A lifting point on the top header pipe of a transformer radiator.

- The pipe is horizontal and 88.9 mm outside. Its axis is the datum.
- A shackle with a 16 mm pin lifts here, the pin lying parallel to the pipe. One point may have to hold the whole dry radiator: 8.7 kN, leaning up to 20 degrees along the pipe.
- In transport an M16 bolt passes through the same eye, with a rubber washer 60 mm across on either side. The washers must clear the pipe.
- It stays outdoors on the radiator for life.

The customer's volume needs 4,000 of them a year.

A flat plate standing across the pipe does the whole job, so I laser cut it from 10 mm S235, which welds well to the header.

The eye is 20 mm, to pass a 16 mm pin with room for paint and error. It sits 80 mm from the pipe's axis. A 60 mm washer then stops 5.5 mm short of the pipe, about the leg of the weld.

At 50 mm wide the lug keeps 15 mm of steel on each side of the eye: 8,700 / (2 × 15 × 10) = 29 MPa. Leaning 20 degrees, the pull bends the foot to 8,700 × 0.34 × 35.5 / 833 = 126 MPa. There are 18 mm above the eye, and the top corners are cut off at 10 mm.

The foot is cut to the pipe's radius, so the lug sits astride it and can be welded along about 53 mm of arc on both faces.

CAD program (CadQuery, mm):

```python
"""Lug. About the header's axis."""

import cadquery as cq

PIPE_D = 88.9
LUG_W, LUG_T, LUG_TOP, LUG_CHAMFER = 50, 10, 108, 10
LUG_EYE, LUG_HOLE = 80, 20  # eye from the header's axis

lug = (
    cq.Workplane("XY")
    .box(LUG_TOP, LUG_W, LUG_T, centered=(False, True, False))
    .edges("|Z and >X")
    .chamfer(LUG_CHAMFER)
    .cut(cq.Workplane("XY").circle(PIPE_D / 2).extrude(LUG_T))
    .faces(">Z")
    .workplane(origin=(LUG_EYE, 0, 0))
    .hole(LUG_HOLE)
)

result = lug
```
